- Carries every drive of a robot's outer arm; 600 a year.
- Datum: elbow axis; tool shaft at x = 275; heights above the table.
- Elbow reducer from below: bore 90, seat 326.5, twelve M3 on 84. Its motor from above: seat 339.5, pilot 50, four M5 on 70, grease-tight.
- Shaft: bore 80 for a nose below (face 300, six M4 on 102) and a nut support above (seat 374, six M4 on 90; 720 N lift).
- M4 at height 380: (41, ±55.5), (114, 55.5), (195, ±53), (173, 53), (220, ±51). At 335: (67, −22), (67, −46), (135, −31). At 339.5: (−45.5, ±12).
- Stop pin 18 across at (90, 0), pressed from 350 down to 324; 6.5 kN sideways at 293.
- Moulded cover: rim at 303, inside radius 69 at the elbow and 60 at the shaft, leaning in 2.5°; 68.25 on the pads under its side screws, which lean in only 0.6°; two M4 at height 311, 158° and 202°.
- The inner link passes below 297.
- Two belts run round the shaft towards the elbow, at heights 329.5 to 344.5 and 355 to 365.
- Zeroing, from below: 6 mm holes at (−60, 0), for a pin through the inner link, and at (210, 0), for a gauge.

Seats lie at many heights, and all but the cover's two side screws are reached from above or below. An open tray, sand cast in A356 and treated to T6, suits that. The floor is 5.5 mm. The wall follows the cover's lean outside; it is 4 mm thick at height 380 and thicker below. A raised deck over the elbow holds the reducer below and the motor above; the motor's threads are blind, so grease can't creep out.

The posts at height 380 run out into the wall, which stiffens them. The nut support stands on six posts. The 80 mm bore cuts a land in each of them in the same pass as the nose's seat, so both nuts share one axis. The elbow's bores are cut in that set-up too.

The stop pin sits in a narrow boss, with a rib to both walls. Less the pin's chamfer, its seat sees 6,500/(18 × 25.5) × (4 + 6 × 31.5/25.5), about 162 MPa at the end. The alloy yields at 165, so there is almost nothing to spare. A milled band, 13 high, centres the cover, and seven slots in the floor let air in.

The model, in CadQuery:

```python
"""Outer arm frame."""

import math
import cadquery as cq

OUTER_LENGTH = 275
PITCH = {3: 0.5, 4: 0.7, 5: 0.8, 6: 1, 8: 1.25, 10: 1.5}
TAP_DRILL = {3: 2.5, 4: 3.3, 5: 4.2, 6: 5, 8: 6.8, 10: 8.5}
DRILL_POINT = 140
TAP_DEPTH = dict(flange=16, panel=9.5, gear_25=9.5, cap=7, rail=9, support=10, nose=8.5, nut=7.5, stay=7.5, motor=8.5, rim=8, spindle=8, stop=32)
LEAD_IN = 0.5
EDGE_BREAK = 0.4  # on the castings' cut edges that a hand meets
SERVO_60 = dict(square=60, flange=7, pilot=50, pilot_h=3, pcd=70, screw=5, holes=4, shaft=14, shaft_l=30, encoder=24)  # IEC 60072 frame 60
GEAR_20 = dict(od=90, pcd=84, screw=3, ring=20, length=30.5, spline=70, spline_h=8.5, out_pcd=62, teeth_d=51, race=73, seal=76, out_seal=53)
GEAR_SCREWS = 12
MOTOR_WEB, MOTOR_SEAL = 13, 53  # from a motor's face to its reducer's seat; bore of the O-ring on that face
SEAL_GROOVE = (2, 1.15)
CAST_DRAFT, CAST_FILLET, STOCK = 1, 4, 3
ELBOW_STOP_R = 90
ELBOW_PIN_D = 18
ELBOW_PIN_SEAT = 26
ELBOW_WELL_D = 20
ELBOW_BOSS = (36, 25)
ELBOW_BOSS_TOP = 350
ZERO_D = 6
ZERO_DEPTH = 10
ELBOW_ZERO_R = 60
GAUGE_X = 210
PILOT_DEPTH = 5
PAD_TOP = 291
RING_FLOOR = 5
J2_OUT = PAD_TOP + RING_FLOOR
J2_SEAT = J2_OUT + GEAR_20["length"]
RIM = 303
REAR_R = 72
FRONT_R = 63
SKIRT_DRAFT = 2.5
RIM_SCREW_Z = 311
RIM_SCREW_ANGLES = (158, 202)
FRAME_LOW, LIP_OUT, FRAME_IN, FRAME_WALL, FRAME_FLOOR = 300, 0.8, 4.5, 4, 305.5
BAND_IN, BAND_H = 3.9, 13  # the milled band that centres the cover
DECK, DECK_END, DOME_D, DOME_H, DOME_ROOM = J2_SEAT + MOTOR_WEB, 36, 108, 2.5, 94
RAIL, RAIL_FROM, RAIL_TO, RAIL_RAKE, BOW, SUPPORT_SEAT, BOSS_D, BOSS_DRAFT = 380, 26, 228, 25, 352, 374, 12, 1.5
NOSE_PAD_D, FLOOR_PAD, FLOOR_RIB = 112, 313, (6, 311)
VENT_X, VENT_W, VENT_L = [132 + 11 * k for k in range(7)], 5, 44
SUPPORT_PCD, SUPPORT_ANGLES = 90, (-96, -45, 6, 57, 108, 186)  # the last post stands inside the loops of both belts
SUPPORT_POST_W, SUPPORT_POST_R, SUPPORT_POST_IN = 14, (35, 52), 11  # the shaft's bore cuts a land across the whole width of each post
QUILL_BORE = 80
NOSE_PCD = 102
NOSE_ANGLES = (-14, 14, 90, 166, 194, 270)
LIFT_PLATE_SCREWS = [(41, -55.5), (114, 55.5), (41, 55.5)]
ROLL_PLATE_SCREWS = [(67, -22), (67, -46), (135, -31)]
ROLL_SEAT = 335
HOUSING_SCREWS = [(195, -53), (173, 53), (195, 53)]
MAST_SCREWS = [(220, -51), (220, 51)]
STAY_SCREWS = [(-45.5, -12), (-45.5, 12)]
FLIP = cq.Location((0, 0, 0), (1, 0, 0), 180)
CENTRE = [(0, 0)]


def tan(degrees):
    return math.tan(math.radians(degrees))


def polar(r, degrees, at=(0, 0)):
    return at[0] + r * math.cos(math.radians(degrees)), at[1] + r * math.sin(math.radians(degrees))


def circle_of(pcd, count, start=0, at=(0, 0)):
    return [polar(pcd / 2, start + 360 * k / count, at) for k in range(count)]


def standing(points, z):
    return [cq.Location((x, y, z)) for x, y in points]


def hanging(points, z):
    return [cq.Location((x, y, z)) * FLIP for x, y in points]


def servo_holes(frame, at=(0, 0)):
    return circle_of(frame["pcd"], frame["holes"], 45, at)


QUILL_AT = (OUTER_LENGTH, 0)
ELBOW_PIN_AT = (ELBOW_STOP_R, 0)
FRAME_ZERO = (-ELBOW_ZERO_R, 0)
GAUGE_AT = (GAUGE_X, 0)
NOSE_HOLES = [polar(NOSE_PCD / 2, a) for a in NOSE_ANGLES]
SUPPORT_HOLES = [polar(SUPPORT_PCD / 2, a) for a in SUPPORT_ANGLES]
RAIL_SCREWS = LIFT_PLATE_SCREWS + HOUSING_SCREWS + MAST_SCREWS


def at_quill(points):
    return [(OUTER_LENGTH + x, y) for x, y in points]


def level(z):
    return cq.Workplane("XY", origin=(0, 0, z))


def bore(d, low, high, points=CENTRE):
    return level(low).pushPoints(points).circle(d / 2).extrude(high - low)


def turned(profile, places):
    """Solids of revolution from (radius, height) corners, one at each place."""
    solid = cq.Workplane("XZ").polyline(profile).close().revolve(360, (0, 0, 0), (0, 1, 0)).val()
    return cq.Workplane(obj=cq.Compound.makeCompound([solid.moved(place) for place in places]))


def drill_depth(m, depth):
    return depth + 2.5 * PITCH[m]


def tapped(m, depth, places):
    """Blind tapped holes along -z of each place, with the drill's run-out and point."""
    core, deep = TAP_DRILL[m] / 2, drill_depth(m, depth)
    return turned([(0, 0), (m / 2, 0), (m / 2, -depth), (core, -depth), (core, -deep), (0, -deep - core / tan(DRILL_POINT / 2))], places)


def lead_in(d, places, size=LEAD_IN):
    return turned([(0, 0), (d / 2 + size, 0), (d / 2 - 1, -size - 1), (0, -size - 1)], places)


def boss(d, low, high, draft, points=CENTRE):
    """Cast bosses, d across at the top."""
    return turned([(0, low), (d / 2 + (high - low) * tan(draft), low), (d / 2, high), (0, high)], standing(points, 0))


def slab(corners):
    """A polygon of (x, z) corners, right across the arm."""
    return cq.Workplane("XZ").polyline(corners).close().extrude(80, both=True)


def seal_groove(inner, low):
    return level(low).circle(inner / 2 + SEAL_GROOVE[0]).circle(inner / 2).extrude(SEAL_GROOVE[1])


SIDE_R = (OUTER_LENGTH**2 + REAR_R**2 - FRONT_R**2) / (2 * (REAR_R - FRONT_R))  # each side is one arc that touches both round ends
SIDE_ANGLE = math.degrees(math.acos(OUTER_LENGTH / (SIDE_R - FRONT_R)))


def half_width(x):
    return REAR_R - SIDE_R + math.sqrt(SIDE_R**2 - x**2)


def plan(inset, z):
    """The outer arm's plan, anticlockwise."""
    rear, front = REAR_R - inset, FRONT_R - inset
    x, y = polar(front, SIDE_ANGLE, QUILL_AT)
    side_x, side_y = polar(SIDE_R - inset, (90 + SIDE_ANGLE) / 2, (0, REAR_R - SIDE_R))
    return (
        level(z)
        .moveTo(0, -rear)
        .threePointArc((side_x, -side_y), (x, -y))
        .threePointArc((OUTER_LENGTH + front, 0), (x, y))
        .threePointArc((side_x, side_y), (0, rear))
        .threePointArc((-rear, 0), (0, -rear))
        .close()
    )


def rim_screws(depth=0):
    """Places square to the skirt, depth under its face."""
    r = REAR_R - (RIM_SCREW_Z - RIM) * tan(SKIRT_DRAFT)
    return [
        cq.Location((0, 0, 0), (0, 0, 1), a) * cq.Location((r, 0, RIM_SCREW_Z), (0, 1, 0), 90 - SKIRT_DRAFT) * cq.Location((0, 0, -depth))
        for a in RIM_SCREW_ANGLES
    ]


def wall_post(at, angle, reach, top):
    """A cast post for a screw, which runs out into the wall at that angle."""
    more = (top - RIM) * tan(BOSS_DRAFT)
    r, end = BOSS_D / 2 + more, reach + more
    return (
        cq.Workplane(cq.Plane((*at, RIM), (*polar(1, angle), 0), (0, 0, 1)))
        .moveTo(0, -r)
        .lineTo(end, -r)
        .lineTo(end, r)
        .lineTo(0, r)
        .threePointArc((-r, 0), (0, -r))
        .close()
        .extrude(top - RIM, taper=BOSS_DRAFT)
    )


def support_post(angle, out):
    """A cast post of the nut support, which reaches from inside the shaft's bore to the radius out, but keeps clear of the cover."""
    high, inner = SUPPORT_SEAT - RIM, SUPPORT_POST_R[0]
    more = high * tan(BOSS_DRAFT)
    section = cq.Sketch().rect(out - inner + 2 * more, SUPPORT_POST_W + 2 * more).vertices().fillet(2 + more)
    middle = polar((inner + out) / 2, angle, QUILL_AT)
    return (
        cq.Workplane(cq.Plane((*middle, RIM), (*polar(1, angle), 0), (0, 0, 1)))
        .placeSketch(section)
        .extrude(high, taper=BOSS_DRAFT)
        .intersect(plan(SUPPORT_POST_IN - more, RIM).extrude(high, taper=BOSS_DRAFT))
    )


def frame_body():
    """An open tray whose wall follows the cover's skirt, with a deck over the elbow."""
    high = RAIL + 2 * STOCK
    inside = FRAME_IN + (RAIL - RIM) * tan(SKIRT_DRAFT) + FRAME_WALL
    deck = DECK - DOME_H

    room_top = plan(inside - (high - RAIL) * tan(CAST_DRAFT), high).val()
    room_floor = plan(inside + (RAIL - FRAME_FLOOR) * tan(CAST_DRAFT), FRAME_FLOOR).val()
    room = cq.Workplane(obj=cq.Solid.makeLoft([room_top, room_floor], True)).edges("<Z").fillet(CAST_FILLET)

    rear = (
        plan(FRAME_IN + 3, RIM)
        .extrude(deck - RIM + 1, taper=SKIRT_DRAFT)
        .intersect(slab([(-80, RIM), (DECK_END + (deck - RIM) * tan(3), RIM), (DECK_END, deck), (-80, deck)]))
    )

    def rise(z):
        return (z - RAIL) * tan(RAIL_RAKE)

    above = slab([(-80, deck), (RAIL_FROM + rise(deck), deck), (RAIL_FROM, RAIL), (RAIL_TO, RAIL), (RAIL_TO - rise(BOW), BOW), (350, BOW), (350, high), (-80, high)])

    body = (
        plan(FRAME_IN, RIM)
        .extrude(high - RIM, taper=SKIRT_DRAFT)
        .union(plan(BAND_IN, RIM).extrude(BAND_H))
        .cut(room)
        .union(rear)
        .cut(above)
        .union(plan(-LIP_OUT, FRAME_LOW).extrude(RIM - FRAME_LOW))
        .union(boss(DOME_D, RIM, DECK, BOSS_DRAFT))
    )
    for x, y in RAIL_SCREWS:
        body = body.union(wall_post((x, y), math.copysign(90, y), half_width(x) - inside + 2 - abs(y), RAIL))
    for angle in SUPPORT_ANGLES[:-1]:  # these run out into the wall
        body = body.union(support_post(angle, FRONT_R))
    body = body.union(support_post(SUPPORT_ANGLES[-1], SUPPORT_POST_R[1]))
    body = body.union(boss(NOSE_PAD_D, RIM, FLOOR_PAD, 5, [QUILL_AT]))
    body = body.union(boss(BOSS_D, RIM, ROLL_SEAT, BOSS_DRAFT, ROLL_PLATE_SCREWS))

    # narrow, to pass the motor that the posts at ROLL_SEAT carry
    boss_h = ELBOW_BOSS_TOP - RIM
    length, width = (size + 2 * boss_h * tan(CAST_DRAFT) for size in ELBOW_BOSS)
    body = body.union(level(RIM).center(*ELBOW_PIN_AT).slot2D(length, width).extrude(boss_h, taper=CAST_DRAFT))

    # it leads the stop pin's blow into both walls
    rib_h = FLOOR_RIB[1] - RIM
    more = 2 * rib_h * tan(5)
    rib = level(RIM).center(*ELBOW_PIN_AT).rect(FLOOR_RIB[0] + more, 2 * (half_width(ELBOW_STOP_R) - inside + 2) + more).extrude(rib_h, taper=5)
    return body.union(rib)


J2_GEAR_HOLES = circle_of(GEAR_20["pcd"], GEAR_SCREWS)
RIM_SEAT = BAND_IN - (RIM_SCREW_Z - RIM) * tan(SKIRT_DRAFT)  # from the skirt's face to the frame's

vents = level(FRAME_LOW).pushPoints([(x, 0) for x in VENT_X]).slot2D(VENT_L, VENT_W, 90).extrude(FRAME_FLOOR - FRAME_LOW)

frame = frame_body().cut(bore(DOME_ROOM, FRAME_LOW, J2_SEAT - PILOT_DEPTH)).cut(vents)
lip = frame.faces("|Z").filter(lambda f: abs(f.Center().z - RIM) < 0.1).val()
frame = frame.newObject(frame.faces("<Z").edges().vals() + lip.outerWire().Edges()).chamfer(EDGE_BREAK)

frame = (
    frame.cut(bore(GEAR_20["od"], FRAME_LOW, J2_SEAT))
    .cut(lead_in(GEAR_20["od"], hanging(CENTRE, J2_SEAT - PILOT_DEPTH)))
    .cut(bore(SERVO_60["pilot"], FRAME_LOW, DECK))
    .cut(lead_in(SERVO_60["pilot"], standing(CENTRE, DECK)))
    .cut(bore(3, J2_SEAT, DECK, J2_GEAR_HOLES))
    .cut(tapped(5, TAP_DEPTH["motor"], standing(servo_holes(SERVO_60), DECK)))  # blind, to keep the grease in
    .cut(seal_groove(MOTOR_SEAL, DECK - SEAL_GROOVE[1]))
    .cut(bore(QUILL_BORE, FRAME_LOW, SUPPORT_SEAT, [QUILL_AT]))
    .cut(lead_in(QUILL_BORE, hanging([QUILL_AT], FRAME_LOW) + standing([QUILL_AT], SUPPORT_SEAT)))
    .cut(tapped(4, TAP_DEPTH["nose"], hanging(at_quill(NOSE_HOLES), FRAME_LOW)))
    .cut(bore(ELBOW_WELL_D, FRAME_LOW, ELBOW_BOSS_TOP - ELBOW_PIN_SEAT, [ELBOW_PIN_AT]))
    .cut(bore(ELBOW_PIN_D, FRAME_LOW, ELBOW_BOSS_TOP, [ELBOW_PIN_AT]))
    .cut(bore(ZERO_D, FRAME_LOW, FRAME_LOW + ZERO_DEPTH, [FRAME_ZERO, GAUGE_AT]))
    .cut(tapped(4, TAP_DEPTH["rail"], standing(RAIL_SCREWS, RAIL) + standing(ROLL_PLATE_SCREWS, ROLL_SEAT)))
    .cut(tapped(4, TAP_DEPTH["support"], standing(at_quill(SUPPORT_HOLES), SUPPORT_SEAT)))
    .cut(tapped(4, TAP_DEPTH["stay"], standing(STAY_SCREWS, DECK)))
    .cut(tapped(4, TAP_DEPTH["rim"] + 0.2, rim_screws(RIM_SEAT - 0.2)))
)

result = frame
```
